- The rotating body of a floor scrubber's drive wheel, between tyre and bearings.
- All depths run inboard from the rim's outer face.
- Tyre: polyurethane, 164 mm bore, 48 mm wide, pressed on from outside. It starts 5 mm beyond the outer face.
- Bearings: two, 100 mm outside and 10 mm wide, at depths of 10 to 20 and 28 to 38 mm.
- Lip seal: 110 mm outside, 7 mm wide, at 39.5 to 46.5 mm.
- Drive: six 8 mm pins on a 128 mm circle, in rubber bushes 12 mm across and 12 mm long, set in from the outer face.
- A cover's O-ring, 104 × 3 mm, seals on the outer face.
- A fixed arm begins at 58 mm. A plate of the frame, which passes about 67 mm from the wheel's axis, begins at 50 mm.
- Loads: 870 N on the tyre, 80 N m peak torque.
- Wet floors, cleaning agents. 600 a year.

Two bearings, a seal and a tyre all have to run true to one axis, so the rim is turned. Hollow 6061-T6 bar saves boring out the middle.

The bearing seats are 99.96 mm, a press fit for the 100 mm rings. Between them stands a shoulder 8 mm wide and 2.5 mm high, and each bearing is pressed against it from its own side. Inboard, the bore steps up to 110 mm for the seal.

The outside is 164.2 mm, so the tyre is a press fit too. A lip 168 mm across at the inboard end stops it. The rim is 47 mm long, which leaves 11 mm to the arm, but only 3 mm to the frame's plate, so it can't grow inboard.

Six 12 mm holes, 12 mm deep, take the bushes. At 80 N m each 8 mm pin pushes with 80 / 0.064 / 6 = 208 N, or 208 / (8 × 12) = 2.2 MPa on the rubber. About 8 mm of metal remains between holes and bearing seat, and the O-ring seals on that land. Outer surfaces are powder coated, with the fits masked.

The part in CadQuery (millimetres):

```python
"""Wheel rim. z runs outward along the wheel's axis from the middle of the robot; the rim's outer face lies at z = 376."""

import cadquery as cq

TRACK = 714
TYRE_W = 48
RIM_D = 164
TYRE_IN = TRACK / 2 - TYRE_W / 2
CAP_Z = 376
COUPLING_BUSH = (8, 12, 12)
BEARING_Z = (338, 356)
WHEEL_BEARING = (80, 87, 87.1, 100, 10)  # 61816: bore, inner ring, outer ring, outside, width
RIM_R, SEAT_R, SHOULDER_Z = RIM_D / 2 + 0.1, WHEEL_BEARING[3] / 2 - 0.02, BEARING_Z[0] + WHEEL_BEARING[4]  # both are press fits
RIM = [(55.8, 329), (83.5, 329), (84, 329.5), (84, TYRE_IN), (RIM_R, TYRE_IN), (RIM_R, CAP_Z - 2), (81, CAP_Z), (50.8, CAP_Z), (SEAT_R, CAP_Z - 0.8), (SEAT_R, BEARING_Z[1]), (47.5, BEARING_Z[1]),
       (47.5, SHOULDER_Z), (SEAT_R, SHOULDER_Z), (SEAT_R, 337.3), (50.8, 336.5), (55, 336.5), (55, 329.8)]

rim = cq.Workplane("XZ").polyline(RIM).close().revolve(360, (0, 0), (0, 1))
coupling_holes = (
    cq.Workplane("XY", origin=(0, 0, CAP_Z))
    .polarArray(64, 0, 360, 6)
    .circle(COUPLING_BUSH[1] / 2)
    .extrude(-COUPLING_BUSH[2])
)

result = rim.cut(coupling_holes)
```
